The cleaning robot's brush hangs ahead on two arms; this is the right one, 300 a year.

Datum: a 6 mm pull-out pin's axis, at the frame plate's outer face. Fixed 12 mm pegs stand level with it, 18 mm ahead and astern, with 4.5 mm between plate and peg flange. Pin drawn, the arm lifts straight off; pin in, it swings from 1.5 degrees down to 14 up, and the pegs stop it.

The brush beam's rear face is 111 mm ahead, its middle 12 mm below the pin. It has M5 threads 15 mm above and below its middle, 14 mm inboard. The beam must adjust 6.5 mm up and 14.5 down. An 8 mm shaft crosses 31 mm behind that face and moves with it.

It carries 39 N, centred 150 mm ahead, and 660 N straight back at beam height if the brush catches. Wet, outdoors.

I cut the arm from 3 mm 304 and fold a foot inboard against the beam. It slips into the 4.5 mm behind the peg flanges.

Two notches, 13.6 mm wide and open below, drop over the pegs, and a 6.2 mm hole takes the pin. The notches' upper ends are the stops: the front one meets its peg at 1.5 degrees down, the rear one at 14 up.

At the lower stop the front peg carries 39 × 150 / 18 = 325 N. The weakest loaded section is above that notch, so the arm's back is raised there, to 27 mm above the pin, to leave 20.5 mm. It is worst off in a catch with the beam set 14.5 mm low: weight and catch together bring 39 × 132 / 210 + 660 × 45.7 / 210 + 660 / 61.5 = 179 MPa, under the steel's 205. The lever is 2.4 mm longer at 1.5 degrees down than with the arm level. A back 5 mm lower would leave 15.5 mm, and the same catch would bend the arm, at 39 × 132 / 120 + 660 × 43.2 / 120 + 660 / 46.5 = 295 MPa.

Towards the beam the web deepens to 64 mm. The foot's two slots give 21.5 mm of height adjustment, and a 12 mm wide slot lets the shaft follow.

CAD program (CadQuery, mm):

```python
"""Right brush arm. x is ahead, y up and z outboard, from the middle of the beam's rear face.

The pin's axis is at x = -111, y = 12; z = 0 is the web's inner face, 0.5 outside the frame plate.
"""

import math
import cadquery as cq

CLEAR = {3: 3.4, 4: 4.5, 5: 5.5, 6: 6.6, 8: 9}  # ISO 273 clearance holes
MOUNT_Y, MOUNT_Z, PEG_Y = 376, 72, 18
PLUNGER_PIN = 6
PEG_NECK = (12, 4.5)
BEAM_Y = 487
BEAM_Z = 60
THIN_T, ARM_X, ARM_FOOT, ARM_H, ARM_SCREW_X, ARM_SCREW_Z = 3, 163.5, 33, 64, 149, 15
ARM_TAIL, ARM_BELLY, ARM_BACK, NOTCH_PLAY, SHAFT_HOLE = 32, 15, 27, 0.8, 12  # from the pivot; the back stands high over the notches, to bear a catch with the beam set low
FLOAT_DOWN, FLOAT_UP = 1.5, 14  # the pegs carry the module with its bristles 5 into the glass, and it rides up over obstacles
DEPTH_SLOT, DEPTH_RISE = 21.5, -4  # length and middle of the slots in the arms' feet: they set the bristles from 1 clear of the glass to 20 deep
FOOT_R = 5
COUNTER_Y = -31


def polar(radius, degrees):
    return radius * math.cos(math.radians(degrees)), radius * math.sin(math.radians(degrees))


PIVOT = (MOUNT_Y - BEAM_Y, MOUNT_Z - BEAM_Z)


def arm_web():
    """The flat part of a brush arm, up to its bend. The notches' ends meet the pegs at the ends of the float."""
    tail, neck, bend = PIVOT[0] - ARM_TAIL, PIVOT[0] + ARM_TAIL, -2 * THIN_T
    high, low, top, bottom = PIVOT[1] + ARM_BACK, PIVOT[1] - ARM_BELLY, DEPTH_RISE + ARM_H / 2, DEPTH_RISE - ARM_H / 2
    notches = []
    for side, angle in ((1, FLOAT_DOWN), (-1, FLOAT_UP)):
        along, up = polar(PEG_Y, angle)
        notches.append((PIVOT[0] + side * along, PIVOT[1] + up - NOTCH_PLAY - ARM_BELLY))
    notch_width = PEG_NECK[0] + 2 * NOTCH_PLAY
    return (
        cq.Workplane("XY")
        .polyline([(tail, low), (neck, low), (COUNTER_Y, bottom), (bend, bottom), (bend, top), (COUNTER_Y, top), (neck, high), (tail, high)])
        .close()
        .extrude(THIN_T)
        .edges("|Z").edges("<X").fillet(4)
        .pushPoints(notches)
        .slot2D(2 * ARM_BELLY + notch_width, notch_width, 90)
        .cutThruAll()
        .pushPoints([PIVOT])
        .circle((PLUNGER_PIN + 0.2) / 2)
        .cutThruAll()
        .pushPoints([(COUNTER_Y, DEPTH_RISE)])
        .slot2D(DEPTH_SLOT + SHAFT_HOLE, SHAFT_HOLE, 90)
        .cutThruAll()
    )


# Edge-on view of the bent sheet: inner radius THIN_T, outer radius 2 * THIN_T
foot = (
    cq.Workplane("XZ", origin=(0, DEPTH_RISE, 0))
    .moveTo(-3 * THIN_T, 0)
    .lineTo(-2 * THIN_T, 0)
    .tangentArcPoint((-THIN_T, -THIN_T), relative=False)
    .lineTo(-THIN_T, THIN_T - ARM_FOOT)
    .lineTo(0, THIN_T - ARM_FOOT)
    .lineTo(0, -THIN_T)
    .tangentArcPoint((-2 * THIN_T, THIN_T), relative=False)
    .lineTo(-3 * THIN_T, THIN_T)
    .close()
    .extrude(ARM_H / 2, both=True)
    .edges("|X").edges("<Z").fillet(FOOT_R)
)

screw_slots = (
    cq.Workplane("YZ")
    .pushPoints([(DEPTH_RISE + s * ARM_SCREW_Z, ARM_SCREW_X - ARM_X) for s in (-1, 1)])
    .slot2D(DEPTH_SLOT + CLEAR[5], CLEAR[5])
    .extrude(-THIN_T)
)

result = arm_web().union(foot).cut(screw_slots)
```
